Staff choose an autoclave's pressure by turning this cap on its control valve. Turning it down 320° must lower it 1.8 mm and so compress the spring inside, from 2.8 to 5.3 N.

All heights are from the underside of the valve body's flange, with the cap at its upper end:

- body thread M14 × 2, from 29 to 40 mm;
- body collar 24.3 mm across, from 16.5 to 21 mm, with an O-ring 25 mm outside at 18.75 mm; a squeeze of 0.1 mm is wanted as a brake;
- stop pin 3 mm thick at 8.8 mm radius, standing up to 26.5 mm; an M3 × 6 screw in the cap must meet it at both ends of the turn;
- spring end at 46.5 mm, on an M10 × 10 grub screw set from above on a rig.

Steam at up to 140 °C blows out sideways from 3 mm holes at 7.5 mm, and the cap must stay above it. Annual quantity 2,000.

Everything here is concentric: a thread, a brake bore and an adjuster. I turn it from bar. The main steam flow leaves below the cap, so 304 is enough, and it is passivated.

The rim is at 15.5 mm. Fully down it is at 13.7 mm, still 4.7 mm above the top of the 3 mm outlets. The hollow is 24.8 mm, which squeezes the 25 mm O-ring by 0.1 mm. Its mouth widens to 25.8 mm so that the ring enters without being cut.

Above the collar the bore steps in to 22 mm. The wall there is 3.75 mm, enough to hold the stop screw, whose tip overlaps the pin by about 1.5 mm. The step still clears the collar by 0.4 mm with the cap right down.

The M14 thread is 14 mm long, and the body's end never reaches its top. The M10 thread above it takes the whole adjuster.

Outside, a 29.5 mm skirt narrows to 23 mm, with two fine grooves round the upper part.

CAD program (CadQuery, mm):

```python
"""Control cap."""

import cadquery as cq

CAP_PITCH = 2
CAP_THREAD = (29, 40)
STOP_SCREW_Z = 25.2
CAP_RIM, CAP_SKIRT, CAP_HOLLOW, CAP_CEILING, CAP_TOP, CAP_LINES = 15.5, 29.5, 24.8, 46.5, 57, (38, 47)
CAP = [(CAP_SKIRT - 1, CAP_RIM), (CAP_SKIRT, CAP_RIM + 0.5), (CAP_SKIRT, 30.5), (23, 34),
       *(p for z in CAP_LINES for p in ((23, z - 0.25), (22.5, z - 0.25), (22.5, z + 0.25), (23, z + 0.25))), (23, 54), (17, CAP_TOP)]
CAP_TAPPED, CAP_STEP, ADJUSTER_D = CAP_THREAD[1] + 3, 23.2, 10  # the adjuster in the top bears on the spring, and is set on a rig
CAP_BORE = [(CAP_HOLLOW + 1, CAP_RIM), (CAP_HOLLOW, CAP_RIM + 0.9), (CAP_HOLLOW, CAP_STEP), (22, CAP_STEP), (22, CAP_THREAD[0]), (14, CAP_THREAD[0]), (14, CAP_TAPPED),
            (14 - CAP_PITCH, CAP_TAPPED), (14 - CAP_PITCH, CAP_CEILING), (ADJUSTER_D, CAP_CEILING), (ADJUSTER_D, CAP_TOP)]


def revolved(profile):
    points = [(0, profile[0][1]), *[(d / 2, z) for d, z in profile], (0, profile[-1][1])]
    return cq.Workplane("XZ").polyline(points).close().revolve(360, (0, 0, 0), (0, 1, 0))


stop_screw = cq.Workplane("YZ", origin=(0, 0, STOP_SCREW_Z)).circle(3 / 2).extrude(CAP_SKIRT)

result = revolved(CAP).cut(revolved(CAP_BORE)).cut(stop_screw)
```
